Please design the bars that hold two aluminium bulkheads apart and carry pull between them, in a flooded hull section. Take the hull's axis and the section's middle as datum. Each bar lies parallel to the axis, 412 mm from it, and bears on the bulkheads' inner faces, 1160 mm to either side of the middle. Stainless steel M16 studs, set with zinc paste in bare threads, come through 17.5 mm holes in the bulkheads and reach 30 mm beyond those faces. The hull's skin starts 445 mm from the axis; frames in between will be bored to suit. The studs are tightened to 28 kN, and a lift at three times the weight pulls with 20 kN. The bars stand in sea water, with zinc anodes on the structure. Eight are needed a year.

The bar has to be 2320 mm long, with a thread and a bearing face at each end. Drawn round bar of 6061-T6 needs only sawing, facing square to length and tapping, and forms no galvanic couple with the aluminium bulkheads. With the stainless studs it does form one; the zinc paste in the bare threads and the anodes, to which the studs bond the bar, guard it there.

The diameter is 32 mm. Round the stud's hole that leaves 564 mm² of face, which bears 28,000 / 564 = 50 MPa. At the thread, 603 mm² of bar remain and see 46 MPa. The plain bar sees 20,000 / 804 = 25 MPa. Its outside lies 428 mm from the hull's axis, 17 mm inside the skin.

The M16 threads are 36 mm deep, so a stud that reaches in 30 mm never bottoms.

The part in FreeCAD (millimetres):

```python
"""Tie bar. Z is the bar's own axis, 412 from the hull's; z = 0 is the section's middle."""

import FreeCAD as App
import Part
from FreeCAD import Vector

TUBE_HALF = 1140
RING_COLLAR = 20
BULKHEAD_S = TUBE_HALF + RING_COLLAR  # from the middle
TIE_D = 32


def tapped(size, pitch, thread):
    d = size - pitch
    deep = thread + 3 * pitch
    tip = 0.3 * d
    mouth = Part.makeCylinder(size / 2, thread, Vector(0, 0, BULKHEAD_S - thread))
    core = Part.makeCylinder(d / 2, deep - thread, Vector(0, 0, BULKHEAD_S - deep))
    point = Part.makeCone(0, d / 2, tip, Vector(0, 0, BULKHEAD_S - deep - tip))
    return mouth.multiFuse([core, point])


def end_taps():
    hole = tapped(16, 2, 36)
    return [hole, hole.rotated(Vector(0, 0, 0), Vector(1, 0, 0), 180)]


bar = Part.makeCylinder(TIE_D / 2, 2 * BULKHEAD_S, Vector(0, 0, -BULKHEAD_S))
for hole in end_taps():
    bar = bar.cut(hole)

result = bar.removeSplitter()
Part.show(result)
```
